We need 30,000 a year of the C-shaped body of a small hand-held clamp for banjo and mandolin strings, which must take 100 N at x = 22 mm without permanent bend, in sweaty hands. From the pivot, with x along the arm and y toward it, a rubber pad 9.4 mm wide sits under the arm at y = 16.1 and ends at x = 38.9; a jaw with cheeks 10.8 mm apart swings on a 1.95 mm pin, its heel coming to (1.2, 7.7) when shut; and a leaf spring presses with 3 N at (1.4, 4.3) on a face leaning 14° from y. An M3 × 0.5 screw pushes toward the arm at 48° to x, its axis 10.7 mm from the pivot on the mouth side; measured back along it from the point nearest the pivot, the jaw's open stop is at 2.7 mm and the screw head's stop at 9.7 mm, inside a knob's 5.8 mm bore.

The load bends a C, and 30,000 a year pays for a die, so the frame is die-cast in aluminium A380. It parts on its middle plane with 2° of draft each way. Sweat pits A380, so the casting is painted black, except where the pad is glued.

The arm is 10 mm wide and tapers from 4.0 to 2.2 mm, because the moment falls toward the tip. The bend has a 6 mm inside radius. Its 4.2 mm section sees a nominal 70 MPa at 100 N, and an estimated 97 MPa at the peak, against a yield of 160.

The tail's inner face is square to the screw and forms the open stop. A 5.1 mm boss clears the knob's bore by 0.35 mm all round and lengthens the thread to 6.2 mm, about two diameters. Its end is the closing stop.

Round hubs, 10.4 mm across their faces, guide the jaw's cheeks. A rib under the arm, 7 mm wide and 0.7 mm high, locates the pad. Rib, hubs and boss all draw with the die, so it needs no slide. The pivot and thread are drilled afterwards.

The model, in CadQuery:

```python
"""Frame."""

import math
import cadquery as cq

DRAFT = 2  # each way from the middle plane
SLANT = 48
SCREW_ARM = 10.7
BOSS_END, BOSS_ROOT = -9.7, -3.5
THREAD = 3
RELIEF_D, RELIEF_DEPTH = 3.1, 0.8  # in the boss, for the run-out of the screw's thread
SWING = 22
CROWN, ARM_SLOPE, ARM_SHOULDER = cq.Vector(5.9, 20.1), 1.5, cq.Vector(36.5, 18.3)
ARM_TIP, ARM_UNDER = 39.7, 16.1
BEND_R, BACK_R, THROAT_R, THROAT_TOP, SPINE_LEAN = 11, 24.8, 6, 6.1, 14
BACK_EDGE, THROAT_EDGE, BOSS_D, BOSS_BLEND = 1.1, 0.4, 5.1, 0.5
FRAME_W = 10  # carries the clamp force round the bend
HUB_D, HUB_W = 4.2, 10.4  # thrust faces round the pivot, with 0.25 of play where the drafted cheeks are closest
TAIL_RUN, NOSE, TAIL_R = 3.5, 4, 5  # the tail's straight back, its reach beyond the screw, and its inside corner
RIB_W, RIB_H, RIB_END, RIB_BEND, RIB_R, RIB_ARC = 7, 0.7, 36, 5.1, 5, 72  # keys the string pad
ANVIL, ANVIL_R = cq.Vector(10.6, -3.3), 3  # the rounded ridge inside the jaw that takes the screw's thrust
PIN_HOLE = 2
LEAF_T = 0.2


def polar(length, angle):
    return cq.Vector(length * math.cos(math.radians(angle)), length * math.sin(math.radians(angle)))


def on_screw(along, beside=0):
    """A point along the screw's axis, or beside it away from the pivot."""
    return polar(along, SLANT) + polar(SCREW_ARM + beside, SLANT - 90)


def tip_at(swing):
    """How far along its axis the screw's tip gets before it meets the spring on the anvil."""
    return ANVIL.dot(polar(1, SLANT + swing)) - ANVIL_R - LEAF_T


SCREW_PLANE = cq.Plane(origin=on_screw(0), xDir=polar(1, SLANT - 90), normal=polar(1, SLANT))


# Outlines run counterclockwise through joints, each a point and a heading.
def turn(joint, radius, angle):
    """The joint at the end of an arc to the left."""
    point, heading = joint
    return point + polar(radius, heading + 90) + polar(radius, heading + angle - 90), heading + angle


def reach(joint, end):
    """The joint at the far end of a tangent arc to a point."""
    chord = end - joint[0]
    return end, 2 * math.degrees(math.atan2(chord.y, chord.x)) - joint[1]


def run_on(start, end, angle):
    """The joint beyond the end of an arc, on the same circle."""
    radius = (end[0] - start[0]).Length / abs(2 * math.sin(math.radians(end[1] - start[1]) / 2))
    return turn(end, radius, angle)


def outline(joints, inset, z):
    points = [p + polar(inset, heading + 90) + cq.Vector(0, 0, z) for p, heading in joints]
    headings = [heading for _, heading in joints]
    edges = []
    for i in range(len(points) - 1):
        if headings[i] == headings[i + 1]:
            edges.append(cq.Edge.makeLine(points[i], points[i + 1]))
        else:
            edges.append(cq.Edge.makeTangentArc(points[i], polar(1, headings[i]), points[i + 1]))
    edges.append(cq.Edge.makeLine(points[-1], points[0]))
    return cq.Wire.assembleEdges(edges)


def drafted(joints, side):
    """Half the frame's width of an outline that narrows (side 1) or widens (side -1) from the middle plane."""
    inset = side * FRAME_W / 2 * math.tan(math.radians(DRAFT))
    return cq.Solid.makeLoft([outline(joints, 0, 0), outline(joints, inset, FRAME_W / 2)], True)


# The back of the frame, from the arm's tip round to the nose, run on into the mouth at both ends
crown = (CROWN, 180 - ARM_SLOPE)
shoulder = reach(crown, ARM_SHOULDER)
tip = reach(shoulder, cq.Vector(ARM_TIP, ARM_UNDER))
bend = turn(crown, BEND_R, 90 + ARM_SLOPE)
back = turn(bend, BACK_R, SLANT)
tail = (back[0] + polar(TAIL_RUN, back[1]), back[1])
nose = reach(tail, on_screw(tip_at(SWING), NOSE))
blank = drafted([run_on(shoulder, tip, -20), shoulder, crown, bend, back, tail, run_on(tail, nose, 20)], 1)

# The frame's mouth, here named jaw: under the arm, down the throat and spine, and out along the stop
under = (cq.Vector(THROAT_TOP, ARM_UNDER), 180)
throat = turn(under, THROAT_R, 90 + SPINE_LEAN)
stop_heading = SLANT + 270  # the open jaw's anvil lies on this
corner = stop_heading - throat[1]
axis, lean = polar(1, SLANT), polar(1, throat[1])
spine_length = (tip_at(SWING) - throat[0].dot(axis)) / lean.dot(axis)
spine = (throat[0] + lean * (spine_length - TAIL_R * math.tan(math.radians(corner / 2))), throat[1])
stop = turn(spine, TAIL_R, corner)
jaw = drafted(
    [
        (cq.Vector(ARM_TIP + 5, ARM_UNDER), 180),
        under,
        throat,
        spine,
        stop,
        (on_screw(tip_at(SWING), NOSE + 10), stop_heading),
    ],
    -1,
)


def along_jaw(edge):
    return jaw.distance(cq.Vertex.makeVertex(*edge.positionAt(0.5).toTuple())) < 0.1


frame = cq.Workplane(obj=blank).cut(cq.Workplane(obj=jaw))
frame = frame.faces(">Z").edges().filter(lambda e: not along_jaw(e)).fillet(BACK_EDGE)
frame = frame.faces(">Z").edges().filter(along_jaw).fillet(THROAT_EDGE)

# The rib under the arm, which runs out into the bend
rib_y = ARM_UNDER - RIB_H
rib_foot = (cq.Vector(RIB_BEND, rib_y), 180)
run_out = turn(rib_foot, RIB_R, RIB_ARC)[0]
rib = (
    cq.Workplane("XY")
    .moveTo(0, run_out.y)
    .lineTo(run_out.x, run_out.y)
    .threePointArc(turn(rib_foot, RIB_R, RIB_ARC / 2)[0], (RIB_BEND, rib_y))
    .lineTo(RIB_END, rib_y)
    .lineTo(RIB_END, ARM_UNDER + RIB_H)
    .lineTo(0, ARM_UNDER + RIB_H)
    .close()
    .extrude(RIB_W / 2, taper=DRAFT)
)
hub = cq.Workplane("XY").circle(HUB_D / 2).extrude(HUB_W / 2, taper=DRAFT)
frame = frame.union(rib).union(hub).mirror("XY", union=True)


def at_boss_root(edge):
    """Whether an edge is where the boss meets the tail."""
    p = SCREW_PLANE.toLocalCoords(edge.Center())
    return (BOSS_END + BOSS_ROOT) / 2 < p.z < BOSS_ROOT and math.hypot(p.x, p.y) < BOSS_D / 2 + 0.1


boss_end = cq.Workplane(SCREW_PLANE).workplane(offset=BOSS_END)
frame = frame.union(boss_end.circle(BOSS_D / 2).extrude(BOSS_ROOT - BOSS_END))
frame = frame.edges().filter(at_boss_root).fillet(BOSS_BLEND)

result = (
    frame.cut(cq.Workplane("XY").circle(PIN_HOLE / 2).extrude(HUB_W, both=True))
    .cut(boss_end.circle(THREAD / 2).extrude(-BOSS_END))
    .cut(boss_end.circle(RELIEF_D / 2).extrude(RELIEF_DEPTH))
)
```
